- One hand-turned catch keeps two drone batteries from sliding out backwards. Datum: pivot axis on the flat tail wall.
- The packs' ends are flush with the wall and start 13 mm either side of the pivot. Blocks on their inner sides stand out 3.5 mm, up to 13.5 mm below the pivot, and must pass when the catch is open.
- Pivot: 5 mm shoulder screw, shoulder 8 mm, with a 10 × 1 mm washer under its head.
- Wall: arc slot centred below the pivot at radius 6.8, 4.5 wide, 2.8 deep, allowing a quarter turn; sprung 4.5 mm ball 9.5 above the pivot; magnetic sensor 9.5 below, which must see "shut".
- Load: 13 N per pack with the nose up, plus about 35 N from the foam seal at its front (estimate).
- Outdoors, gloved hands. 60 a year.

A bar 58 mm long covers 16 mm of each pack when level. Upright, its 17 mm width clears the packs' blocks, which are 19 mm apart. The 25 mm hub sits above the blocks, between packs 26 mm apart.

I sinter it in PA12, because peg, grip, ball seats and magnet pocket then come in one piece without tooling. The bar is 4.75 mm thick and runs 0.25 mm off the wall. At the hub's edge, 48 N × 16.5 mm on 17 × 4.75 mm gives about 12 MPa, without counting the grip.

A 5 mm wide rib rises to 12 mm for gloved fingers. The screw's washer sits in a recess at 7 mm, so the 8 mm shoulder leaves the latch free to turn.

A 4 mm peg runs in the wall's slot and stops the turn at both ends. Two conical seats, 90° apart, catch the ball open and shut. A pocket for a 4 × 3 mm magnet faces the sensor only when the bar is shut.

The part in build123d (millimetres):

```python
"""Battery latch."""

from build123d import *

GLUE, PLAY, LEAD = 0.2, 0.25, 0.5  # bond gap on the diameter, play of printed pieces, gap from the wall to the magnet
LATCH_L, LATCH_W, LATCH_T, LATCH_HUB, LATCH_PEG_R, LATCH_PEG_D, LATCH_TURN = 58, 17, 7, 25, 6.8, 4, 90
DETENT_R = 9.5
DETENT_D = 3.6
LATCH_MAGNET = (4, 3)
SHOULDER_D = 5
ADD = Mode.ADD
CUT = Mode.SUBTRACT


def outline(corners, inset=0):
    """A sketch through corners, rounded where they carry a radius."""
    with BuildSketch(mode=Mode.PRIVATE) as sketch:
        Polygon(*[c[:2] for c in corners], align=None)
        for u, v, radius in (c for c in corners if len(c) == 3 and c[2]):
            fillet(sketch.vertices().sort_by_distance((u, v, 0))[0], radius)
        if inset:
            offset(amount=-inset)
    return sketch.sketch.face()


def oblong(u0, u1, v0, v1, radius=0):
    return outline([(u0, v0, radius), (u1, v0, radius), (u1, v1, radius), (u0, v1, radius)])


def pad(sketch, low, high, plane=Plane.XY, mode=ADD):
    """Extrudes a sketch between two heights over a plane."""
    add(Solid.extrude(plane.offset(low) * sketch, plane.z_dir * (high - low)), mode=mode)


def block(x0, x1, y0, y1, z0, z1, radius=0, mode=ADD):
    pad(oblong(x0, x1, y0, y1, radius), z0, z1, mode=mode)


def slab(length, width, z0, z1, radius=0, mode=ADD):
    """A block centred on the z axis."""
    block(-length / 2, length / 2, -width / 2, width / 2, z0, z1, radius, mode)


def boss(d, z0, z1, at=((0, 0),), plane=Plane.XY, mode=ADD):
    add([Solid.make_cylinder(d / 2, z1 - z0, Plane(plane.from_local_coords((u, v, z0)), plane.x_dir, plane.z_dir)) for u, v in at], mode=mode)


def bore(d, z0, z1, at=((0, 0),), plane=Plane.XY):
    boss(d, z0, z1, at, plane, CUT)


with BuildPart() as latch:
    slab(LATCH_L, LATCH_W, PLAY, 5, 8)
    chamfer(latch.edges().group_by(Axis.Z)[0], 1)
    boss(LATCH_HUB, PLAY, 5)
    slab(LATCH_L - 8, 5, 5, 12, 2)
    fillet(latch.edges().group_by(Axis.Z)[-1], 1.5)
    boss(LATCH_W - 1, 5, 12.5)
    bore(SHOULDER_D + PLAY, 0, 13)
    bore(11, LATCH_T, 13)
    with PolarLocations(LATCH_PEG_R, 1, 270 - LATCH_TURN / 2):
        boss(LATCH_PEG_D, -2.2, PLAY)
    with PolarLocations(DETENT_R, 2, 90 - LATCH_TURN, 2 * LATCH_TURN):  # seats for the ball, open and shut
        add(Solid.make_cone(DETENT_D / 2, 0, DETENT_D / 2, Plane.XY.offset(PLAY)), mode=CUT)
    bore(LATCH_MAGNET[0] + GLUE, 0, LEAD + LATCH_MAGNET[1], [(0, -DETENT_R)])

result = latch.part
```
